This part joins the tyre of a drive wheel to its gearmotor on an indoor robot that carries dishes, and 400 are needed a year. Measured outwards from the shaft's 20 mm shoulder, the 15 mm shaft runs on for 24 mm, with an M6 thread in its end and a 5 x 5 x 20 mm round-ended key centred at 12 mm and standing 2 mm proud; the bonded polyurethane tyre, bore 120 mm, covers 0 to 40 mm, and nothing may project beyond it. The wheel passes 20 N m at peak and carries 123 N, or about 400 N when its suspension reaches the stop.

The tyre needs a true 120 mm seat, 40 mm wide, and the shaft a true bore. I turn both in one chucking from 6061-T6 bar, so they run together.

The hub is 25 mm long on a 24 mm shaft. A washer under the end screw therefore clamps the hub against the shoulder and never bottoms on the shaft. Outside the hub a dish, 104 mm across and 15 mm deep, takes a 4 mm washer and a 6 mm screw head with 5 mm to spare, and leaves an 8 mm rim under the tyre.

The keyway is broached 5 mm wide, to 9.8 mm from the axis. At 20 N m the key pushes with 2.7 kN on 15 x 2 mm, about 89 MPa, well under the alloy's yield near 275. Six 22 mm holes on a 72 mm circle lighten the web and leave 14 mm between them.

The part in build123d (millimetres):

```python
"""Wheel centre."""

from build123d import *

WHEEL_W = 40
RIM_D = 120
SHAFT_D = 15
KEY_W = 5
KEYWAY_TO = 9.8
HUB_L, DISH_D, LIGHTENING_D, LIGHTENING_CIRCLE = 25, 104, 22, 72
UP = (Align.CENTER, Align.CENTER, Align.MIN)
CHAMFER = 0.5
LIGHTENING_HOLES = [tuple(place.position)[:2] for place in PolarLocations(LIGHTENING_CIRCLE / 2, 6, 30).local_locations]

with BuildPart() as wheel:
    Cylinder(RIM_D / 2, WHEEL_W, align=UP)
    chamfer(wheel.edges().filter_by(GeomType.CIRCLE), 2 * CHAMFER)
    with Locations((0, 0, HUB_L)):
        Cylinder(DISH_D / 2, WHEEL_W, align=UP, mode=Mode.SUBTRACT)
    Hole(SHAFT_D / 2)
    chamfer([e for e in wheel.edges().filter_by(GeomType.CIRCLE).group_by(Axis.Z)[0] if e.radius < SHAFT_D], CHAMFER)
    with BuildSketch():
        Rectangle(KEYWAY_TO, KEY_W, align=(Align.MIN, Align.CENTER))
        with Locations(*LIGHTENING_HOLES):
            Circle(LIGHTENING_D / 2)
    extrude(amount=HUB_L, mode=Mode.SUBTRACT)

result = wheel.part
```
